The rear wall of a machine column has a hatch 260 mm wide and 680 high, with corners of 10 mm radius, through which a technician reaches the leads and nuts inside. This cover closes it against dust and fingers. The wall is 1.9 mm steel sheet. From the hatch's centre, it has pilot holes for 3.5 mm tapping screws at 140 mm to each side, at mid-height and 330 mm above and below.

Only low-voltage leads run behind the cover, and it carries no load beyond its own weight and an occasional knock. It comes off a few times a year. The need is 200 a year.

Nothing here calls for more than a flat sheet that overlaps the hatch. At 300 by 720 mm it laps the wall by 20 mm all round, and the screws sit in the middle of that lap, 10 mm from the hatch and 10 mm from the cover's edge.

I use 1.52 mm DC01, laser cut and powder coated. Six screws hold the long sides at 330 mm spacing, which keeps a sheet of this thickness lying against the wall without folded edges. A hinge or latch would cost more than it saves on a cover that is seldom opened. The holes are 4 mm, so 3.5 mm screws pass freely and find their pilots even if the welded wall has drawn a little. Corners of 8 mm radius spare the technician's hands.

CAD program (CadQuery, mm):

```python
"""Column door."""

import cadquery as cq

SKIN_T = 1.52
COLUMN_DOOR = (300, 720)
COLUMN_DOOR_SCREWS = [(a, b) for a in (-140, 140) for b in (-330, 0, 330)]


result = (
    cq.Workplane("XY")
    .rect(*COLUMN_DOOR)
    .extrude(SKIN_T)
    .edges("|Z")
    .fillet(8)
    .cut(cq.Workplane("XY").pushPoints(COLUMN_DOOR_SCREWS).circle(4 / 2).extrude(SKIN_T))
)
```
